A flat locking pawl in a server slide swings through a few degrees on this pivot.

- The pawl is 1.2 mm thick and must turn freely, without lifting off. Its hole will be cut to suit the pivot, up to 8 mm.
- The pivot stands on a steel web 1.5 mm thick. The web's hole can also be cut to suit, with a countersink on the far side, where nothing may stand proud because another member slides past.
- On the pawl's side, rivet heads pass 3.3 mm above the web.
- The locked pawl pushes sideways with 250 N.
- It is fitted once, after the pawl is in place, and never removed.
- Dry rooms, 100,000 a year.

Clamping the pawl would jam it, so the rivet needs a shoulder that sets the gap. The shoulder is 7 mm across and 1.4 mm high, which leaves a 1.2 mm pawl 0.2 mm of play. Above it a head 10 mm across and 1.4 mm thick keeps the pawl down. The whole stands 2.8 mm above the web, 0.5 mm under the passing rivet heads.

Below the shoulder a 5 mm tail goes through the web and is staked into the countersink, where it spreads to 6.6 mm. It ends 1.2 mm down in the 1.5 mm web, so nothing stands proud. Staking presses the shoulder on the web, not on the pawl.

Shear is no concern: 250 N over 19.6 mm² is 13 MPa. That allows a soft cold-heading steel, C10C, which spreads without cracking. It is headed in two blows and zinc plated.

The model, in CadQuery:

```python
"""Pawl rivet."""

import cadquery as cq

INNER_T = 1.2
PIN_TAIL = 5
PIN_LAND = 0.4
PIVOT = 7
PIVOT_HEAD = 10
PIVOT_HEAD_H = 1.4
PAWL_T = 1.2
PAWL_PLAY = 0.1
STAKED_TAIL = [(0, -INNER_T), (PIN_TAIL / 2 + INNER_T - PIN_LAND, -INNER_T), (PIN_TAIL / 2, -PIN_LAND)]


def pivot_outline(tail):
    # Shoulder rivet above the given tail
    neck, top = PAWL_T + 2 * PAWL_PLAY, PAWL_T + 2 * PAWL_PLAY + PIVOT_HEAD_H
    return [*tail, (PIN_TAIL / 2, 0), (PIVOT / 2, 0), (PIVOT / 2, neck), (PIVOT_HEAD / 2, neck),
            (PIVOT_HEAD / 2, top - 0.3), (PIVOT_HEAD / 2 - 0.3, top), (0, top)]


outline = pivot_outline(STAKED_TAIL)

result = cq.Workplane("XZ").polyline(outline).close().revolve(360, (0, 0), (0, 1))
```
